- Anchors the fixed end of a clutch spring in a prosthetic elbow and passes its 70 N m to a plastic deck.
- Datum: the elbow's centre; x forward, z up, y along the axis. Angles run from +x toward +z.
- It rides on a 22 mm drum. A 25 mm drum ends at y = 2.9, and another spring starts at y = 9.5.
- The clutch spring has a 24.945 mm bore, 4.2 x 0.9 mm wire on edge and 0.92 mm pitch. Four turns must grip this part from y = 3.05. Its hook stands at 112° and pulls about 530 N.
- The deck's seat faces down at z = 8.8, from x = 22.15 to a wall at 28.5, y = -3.5 to 9.7. Elsewhere the deck lies at z = 12.5, and arches over the axis at a radius of 18.2 mm.
- A release ring turns beside it: a sleeve of 35.7 mm to y = 6.55, and a web of 28 mm radius to y = 1.25. Three things on it reach past this part's far face: a bar 16.8 to 22.2 mm out, from 150° to 168°; a 3.2 mm stud 23 mm out, at 205.5°; and a 6 mm boss 24 mm out, at 282°. From there the ring turns up to 36° toward greater angles.
- It carries a 3.03 mm rocker pin 26 mm out, at 251°.
- 1,500 a year.

The foot sets the load. At about 25 mm from the axis, 70 N m becomes 2,770 N, and plastic needs area for that. The arm itself is only 2.5 mm thick, squeezed between the ring's sleeve and the next spring. So at its end it widens to 7.25 mm, from y = 2 to 9.25, clear of the ring's web. That gives 45 mm2 and about 62 MPa.

At this thickness I want hardened steel. Stainless 420 is milled, hardened in air and ground in both holes.

The barrel is 25.04 mm, about 0.1 mm over the spring's bore, so the turns grip it. The last turn lies in a groove 4.5 mm wide that sinks by one pitch, so the plate stays as thick as it can under the coil. A 1.5 mm slot takes the hook, and a recess beside it clears the bend. A heel under the deck stops the plate from turning back, and an ear holds the rocker's pin.

The part in CadQuery (millimetres):

```python
"""Lock plate. Rides on the axle. Its barrel takes the fixed end of the flexion spring, its foot bears on the deck, and its ear takes the rocker's pin."""

import math
import cadquery as cq

FLEXION_DRUM_D = 25
DECK_Z = 12.5
FLEXION_WIRE = (4.2, 0.9)
FLEXION_PITCH = 0.92
FLEXION_TURNS = 17.3
FLEXION_TIGHT = 0.055
FLEXION_ANGLE = 220
FLEXION_HOOK = (0, 1, 1.3)
PLATE_Y, PLATE_BARREL, PLATE_BORE, PLATE_R, PLATE_SLOT, PLATE_RECESS = (3.05, 6.75, 9.25), (25.04, 0.3), 22.04, 14, 1.5, (5, 1.4)
PLATE_GROOVE = 4.5  # takes the flexion spring's last turn; its floor follows the coil's lead, so the arm stays thick
PLATE_SEAT_Z = 8.8
PLATE_ARM = [(7, -11.5), (28.4, 4)]
PLATE_FOOT_R = 22.55
PLATE_FOOT_Y = 2
PLATE_HEEL, PLATE_LOBE, PLATE_EAR, PLATE_SPOKE = -15.5, (16.9, 100), 2.7, 280  # the hook's lobe: radius and angle; the angle at which the ear's spoke leaves
ROCKER_R = 26
ROCKER_ANGLE = 251
ROCKER_PIN_HOLE = 3
FAR = 120


def side(y):
    """The side view's plane at y: x to the front, z up, extruding toward -y."""
    return cq.Workplane("XZ", origin=(0, y, 0))


def polar(r, angle, about=(0, 0)):
    return (about[0] + r * math.cos(math.radians(angle)), about[1] + r * math.sin(math.radians(angle)))


def swung(point, angle):
    return polar(math.hypot(*point), math.degrees(math.atan2(point[1], point[0])) + angle)


def slot(y, start, end, width):
    """A straight slot in the side view at y, its round ends centred on start and end."""
    dx, dy = end[0] - start[0], end[1] - start[1]
    middle = (start[0] + dx / 2, start[1] + dy / 2)
    return side(y).pushPoints([middle]).slot2D(math.hypot(dx, dy) + width, width, math.degrees(math.atan2(dy, dx)))


FLEXION_BORE = FLEXION_DRUM_D - FLEXION_TIGHT
ROCKER_AT = polar(ROCKER_R, ROCKER_ANGLE)
FLEXION_HOOK_ANGLE = FLEXION_ANGLE - 360 * FLEXION_TURNS


def plate_outline(y, depth):
    """The arm bears up on its seat when the forearm is pushed into flexion; the heel keeps the plate from turning back."""
    top, lobe = DECK_Z - 0.05, polar(*PLATE_LOBE)
    root = (-math.sqrt(PLATE_LOBE[0] ** 2 - top ** 2), top)
    seat = (PLATE_R + 2, PLATE_SEAT_Z)
    lobe_middle = polar(PLATE_LOBE[0], (PLATE_LOBE[1] + math.degrees(math.atan2(root[1], root[0]))) / 2)

    def is_corner(edge):
        at = (edge.Center().x, edge.Center().z)
        return abs(math.hypot(*at) - PLATE_R) < 0.01 or any(math.dist(at, p) < 0.01 for p in (root, seat))

    return (
        side(y)
        .polyline([root, (PLATE_HEEL, top), (PLATE_HEEL, top - 1.4), (0, -10), *PLATE_ARM, (PLATE_ARM[-1][0], PLATE_SEAT_Z), seat, lobe])
        .threePointArc(lobe_middle, root)
        .close()
        .extrude(depth)
        .union(side(y).circle(PLATE_R).extrude(depth))
        .union(slot(y, polar(PLATE_R - 3, PLATE_SPOKE), ROCKER_AT, 2 * PLATE_EAR).extrude(depth))
        .edges("|Y")
        .filter(is_corner)
        .fillet(2.2)
    )


PLATE_SLOT_ENDS = [swung((r, -FLEXION_HOOK[1] + FLEXION_WIRE[1] / 2 - PLATE_SLOT / 2), FLEXION_HOOK_ANGLE) for r in (FLEXION_BORE / 2 + 0.2, PLATE_LOBE[0] + 1)]
PLATE_RECESS_ARC = [FLEXION_HOOK_ANGLE + turn for turn in (-24, -11, 2)]


def plate_groove():
    """One turn round the barrel: it starts level with the plate's face beside the hook, and ends one pitch deep at the hook."""
    inner, outer = PLATE_BORE / 2, PLATE_BARREL[0] / 2 + PLATE_GROOVE
    half = (
        cq.Workplane("XZ")
        .polyline([(inner, 0), (outer, 0), (outer, -2 * FLEXION_PITCH), (inner, -2 * FLEXION_PITCH)])
        .close()
        .sweep(cq.Wire.makeHelix(FLEXION_PITCH, FLEXION_PITCH / 2, inner), isFrenet=True)
    )
    return [
        half.rotate((0, 0, 0), (0, 0, 1), 180 * k - FLEXION_HOOK_ANGLE)
        .rotate((0, 0, 0), (1, 0, 0), -90)
        .translate((0, PLATE_Y[1] + k * FLEXION_PITCH / 2, 0))
        for k in (0, 1)
    ]


def plate_recess():
    """Room for the hook's bend: a round-ended slot along an arc."""
    middle = (PLATE_BARREL[0] + PLATE_RECESS[0]) / 2 + 0.03
    inner, outer = middle - PLATE_RECESS[0] / 2, middle + PLATE_RECESS[0] / 2
    start, halfway, end = PLATE_RECESS_ARC
    return (
        side(PLATE_Y[1])
        .moveTo(*polar(inner, start))
        .threePointArc(polar(inner, halfway), polar(inner, end))
        .threePointArc(polar(PLATE_RECESS[0] / 2, end + 90, polar(middle, end)), polar(outer, end))
        .threePointArc(polar(outer, halfway), polar(outer, start))
        .threePointArc(polar(PLATE_RECESS[0] / 2, start - 90, polar(middle, start)), polar(inner, start))
        .close()
        .extrude(-PLATE_RECESS[1])
    )


plate = plate_outline(PLATE_Y[2], PLATE_Y[2] - PLATE_Y[1])
for groove in plate_groove():
    plate = plate.cut(groove)

barrel = (
    side(PLATE_Y[2])
    .circle(PLATE_BARREL[0] / 2)
    .extrude(PLATE_Y[2] - PLATE_Y[0])
    .faces("<Y")
    .edges()
    .chamfer(PLATE_BARREL[1])
)

# the foot
foot_depth = PLATE_Y[1] - PLATE_FOOT_Y
foot = (
    plate_outline(PLATE_Y[1], foot_depth)
    .cut(side(PLATE_Y[1]).circle(PLATE_FOOT_R).extrude(foot_depth))
    .intersect(side(PLATE_Y[1]).moveTo(FAR / 2, 0).rect(FAR, FAR).extrude(foot_depth))
)

holes = (
    side(0)
    .circle(PLATE_BORE / 2)
    .pushPoints([ROCKER_AT])
    .circle(ROCKER_PIN_HOLE / 2)
    .extrude(FAR / 2, both=True)
)

result = (
    plate.union(barrel)
    .union(foot)
    .cut(plate_recess())
    .cut(slot(PLATE_Y[2], *PLATE_SLOT_ENDS, PLATE_SLOT).extrude(PLATE_Y[2] - PLATE_Y[1]))
    .cut(holes)
)
```
